At the right of a rack server's front, a small panel holds a board with five lamps and two push switches. It must come off forward, with its board, for service. Taking x from the chassis centreline and depth from the front plane of two steel tabs, the panel has room from x = 107.8 to 217.5 and 13.3 mm of height. The tabs have M3 threads at x = 114.25 and 147.5, at mid-height. The board's front face lies 5.4 mm behind the tab plane, with 3.2 mm holes at x = 156 and 211 for 2.9 mm tapping screws. Lamp pipes 2.6 mm across stand at x = 161 to 185, every 6 mm, 2.85 mm below mid-height. A 4.4 mm button sits at x = 193.5 and a 6.6 mm one at 202.7, both at mid-height; their tips lie 5.3 and 6.2 mm ahead of the tabs, and the smaller must be sunk. The left part should match a row of vent windows, 8.6 x 8 mm at 11.5 mm pitch. 20,000 a year.

A shallow moulded shell suits this: black PC-ABS, V-0 because a powered board sits in it. It is 109.3 x 13.1 mm and stands 6 mm proud of the tabs, so the small button lies 0.7 mm under the face and the large one 0.2 mm above it.

To come off forward, the panel must be screwed from the front, yet screw heads would spoil the face. I make four windows in the row. The middle two are open vents. The outer two are wells with a 2 mm floor at the bottom, so the heads sit inside them.

Two bosses reach back from the face to the board, with 2.4 mm pilot holes 8.8 mm deep for the tapping screws. Lamp holes have 0.2 mm of clearance and button holes 0.4, so that the buttons slide freely.

Every opening points along the draw, with 1 degree of draft on the shell, so the mould needs no slides.

CAD program (CadQuery, mm):

```python
"""Control panel.

x runs from the chassis centreline, y rearward from the tabs' front plane and z up from the chassis's underside;
the panel's mid-height is FACE_Z, 36.85.
"""

from math import radians, tan
import cadquery as cq

T = 1  # sheet of the shelf below the panel
HEIGHT = 43.5
SHELF_Z = 29.2  # underside of that shelf
SLIM_Z = SHELF_Z + T
CLEAR_M3 = 3.4
WALL = 1.6
DRAFT = 0.6
BOSS_D = 5.6
PILOT_D = 2.4
SLIM_DEPTH, WINDOW, WINDOW_PITCH, FACE_Z = 6, (8.6, 8), 11.5, (SLIM_Z + HEIGHT) / 2
PANEL_X = (108, 217.3)
PANEL_BOSS_X = (156, 211)
PANEL_BOARD_Y = 5.4
PANEL_WINDOW_X = [114.25 + k * WINDOW_PITCH for k in range(4)]
PANEL_SCREW_X = (PANEL_WINDOW_X[0], PANEL_WINDOW_X[-1] - 1.25)  # sunk in the outer windows
LAMP_X, LAMP_Z, LAMP_D = [161 + 6 * k for k in range(5)], 34, 2.6
KEYS = {"Reset": (193.5, 4.4), "Power": (202.7, 6.6)}  # place, diameter


def across(y):
    """The upright plane at y, seen from the front."""
    return cq.Workplane("XZ", origin=(0, y, 0))


def holes(places, y, d, depth):
    return across(y).pushPoints(places).circle(d / 2).extrude(depth, both=True)


def tapered(x, z, y0, y1, draft=DRAFT):
    """A moulded block or core that narrows from y0 to y1."""
    plane = cq.Plane((sum(x) / 2, y0, sum(z) / 2), (1, 0, 0), (0, y1 - y0, 0))
    return cq.Workplane(plane).rect(x[1] - x[0], z[1] - z[0]).extrude(abs(y1 - y0), taper=draft)


def boss(body, x, y, height, pilot_depth):
    """A screw boss that stands on the panel's inside at x."""
    slope = tan(radians(DRAFT))
    post = cq.Solid.makeCone(
        BOSS_D / 2 + height * slope, BOSS_D / 2, height, cq.Vector(x, y, FACE_Z), cq.Vector(0, 1, 0)
    )
    pilot = cq.Solid.makeCone(
        PILOT_D / 2, PILOT_D / 2 - pilot_depth * slope, pilot_depth,
        cq.Vector(x, y + height, FACE_Z), cq.Vector(0, -1, 0),
    )
    return body.union(cq.Workplane(obj=post)).cut(cq.Workplane(obj=pilot))


def slim_shell(x):
    z = (SLIM_Z + 0.1, HEIGHT - 0.1)
    shell = tapered(x, z, 0, -SLIM_DEPTH, 1).faces("<Y").edges().chamfer(0.4)
    return shell.cut(tapered((x[0] + WALL, x[1] - WALL), (z[0] + WALL, z[1] - WALL), 0, 2 - SLIM_DEPTH, 1))


def slim_windows(x, count):
    return (
        cq.Workplane("XZ", origin=(x, -SLIM_DEPTH, FACE_Z))
        .rarray(WINDOW_PITCH, 1, count, 1)
        .rect(*WINDOW)
        .extrude(-2)
    )


panel = slim_shell(PANEL_X).cut(slim_windows(sum(PANEL_WINDOW_X) / 4, 2))
for x, pad in zip(PANEL_WINDOW_X[::3], ((-5.5, 5.5), (-5.5, 6))):  # wells for the screws
    panel = panel.union(tapered((x + pad[0], x + pad[1]), (SLIM_Z + 1, HEIGHT - 1), 1 - SLIM_DEPTH, 0, 1))
    panel = panel.cut(
        tapered(
            (x - WINDOW[0] / 2, x + WINDOW[0] / 2),
            (FACE_Z - WINDOW[1] / 2, FACE_Z + WINDOW[1] / 2),
            -SLIM_DEPTH, -2, 1,
        )
    )
panel = panel.cut(holes([(x, FACE_Z) for x in PANEL_SCREW_X], 0, CLEAR_M3, 2))
for x in PANEL_BOSS_X:
    panel = boss(panel, x, 2 - SLIM_DEPTH, PANEL_BOARD_Y + SLIM_DEPTH - 2, 8.8)
panel = panel.cut(holes([(x, LAMP_Z) for x in LAMP_X], -SLIM_DEPTH, LAMP_D + 0.2, 2))
for x, d in KEYS.values():
    panel = panel.cut(holes([(x, FACE_Z)], -SLIM_DEPTH, d + 0.4, 2))

result = panel
```
